Inside the steel box of an indoor 600 V switch, this platform carries the switch and fuse bases over live studs on the floor. From the centre of the floor's inner face, the bases need a flat face 33.5 mm up, from 139 mm toward the load end to 133.5 toward the line end, with M5 screws from above at 76 mm each side and at 115 toward the load, 20.5 and 112.5 toward the line; the studs end 17.9 mm up and need 12.7 mm of air to earth, and stiff leads pass underneath and turn up within 50 mm of the line end wall, at 186. The side walls are 182 mm apart, with M5 screws from outside 21.5 mm up, 120 toward the load and 100 toward the line; the handle pushes the bases sideways with about 600 N, and 3,000 are needed a year.

The platform spans two walls over live studs, so its thickness comes out of their air gap. Air of 12.7 mm above studs that end at 17.9 leaves 2.9 mm under the 33.5 mm face. Sheet of 2 mm leaves a gap of 13.6 mm.

A flange folded down along each side stiffens the sheet and meets the wall screws. At 20 mm deep it has flat metal round each hole, clear of the bend. Across the flanges it measures 181.5 mm, so it drops between the walls with 0.25 mm a side. Its flanges pass the handle's 600 N to four screws.

Nobody can hold a nut underneath once the pan is in, so all ten holes are 6.4 mm, for clinch nuts.

The pan is 277 mm long: it supports the bases throughout and stops 51 mm short of the line end wall, where the leads turn up.

It is laser-cut and bent from galvanised sheet, which needs no painting.

The part in FreeCAD (millimetres):

```python
"""Pan. The origin is on the sheet's underside, 31.5 mm above the centre of the floor's inner face; y points to the line end."""

import FreeCAD as App
import Part
from FreeCAD import Vector

COVER_W = 190
SHEET = 1.5
BACK = 39.5  # height of the floor's outer face, from the same zero as PAN_Z
LEAF = 1  # gap between the cover's rim and the box
BOX_W = COVER_W - 2 * (SHEET + LEAF)
WALL_X = BOX_W / 2 - SHEET
PAN_T, PAN_Z, PAN_Y, PAN_FLANGE, PAN_SCREW_Y, PAN_SCREW_Z = 2, BACK + 35, (-142, 135), 20, (-120, 100), BACK + 23
PAN_W = 2 * WALL_X - 0.5
BOSS_X = 76
DECK_Z, CHAMBER = BACK + 52, 24
ROTOR = Vector(0, 60.5, DECK_Z + CHAMBER)  # the middle of the switch's shaft, from which BOSS_Y counts
BOSS_Y = (-40, 52)
CLIP_GAP = 101.6
STOPS = 129
CLIP_W = 13.5
STOP_Y = -53.5
FUSE_Y = ROTOR.y + STOP_Y - STOPS / 2
CLIP_Y = [FUSE_Y + side * (CLIP_GAP + CLIP_W) / 2 for side in (1, -1)]
NUT_HOLE = 6.4
SWITCH_SCREWS = [Vector(x, ROTOR.y + y, 0) for x in (-BOSS_X, BOSS_X) for y in BOSS_Y]
LOAD_SCREWS = [Vector(x, CLIP_Y[1], 0) for x in (-BOSS_X, BOSS_X)]


def edges_at(shape, x, z):
    """The edges along y at this height, on both sides."""
    return [
        e for e in shape.Edges
        if abs(abs(e.CenterOfMass.x) - x) < 1e-4 and abs(e.CenterOfMass.z - z) < 1e-4
    ]


length = PAN_Y[1] - PAN_Y[0]
middle = sum(PAN_Y) / 2
bottom = PAN_T - PAN_FLANGE
inner_w = PAN_W - 2 * PAN_T

# a channel, open downward
p = Part.makeBox(PAN_W, length, PAN_FLANGE, Vector(-PAN_W / 2, PAN_Y[0], bottom))
p = p.cut(Part.makeBox(inner_w, length + 2, PAN_FLANGE, Vector(-inner_w / 2, PAN_Y[0] - 1, -PAN_FLANGE)))

# bends
p = p.makeFillet(2 * PAN_T, edges_at(p, PAN_W / 2, PAN_T))
p = p.makeFillet(PAN_T, edges_at(p, inner_w / 2, 0))

# round outer corners of the flanges
corners = [
    e for e in p.Edges
    if abs(e.CenterOfMass.z - bottom) < 1e-4 and abs(abs(e.CenterOfMass.y - middle) - length / 2) < 1e-4
]
p = p.makeFillet(3, corners)

# screw holes
holes = [
    Part.makeCylinder(NUT_HOLE / 2, PAN_T + 2, screw - Vector(0, 0, 1))
    for screw in SWITCH_SCREWS + LOAD_SCREWS
]
holes += [
    Part.makeCylinder(NUT_HOLE / 2, PAN_W + 2, Vector(-PAN_W / 2 - 1, y, PAN_T + PAN_SCREW_Z - PAN_Z), Vector(1, 0, 0))
    for y in PAN_SCREW_Y
]
p = p.cut(holes)

result = p.removeSplitter()
Part.show(result)
```
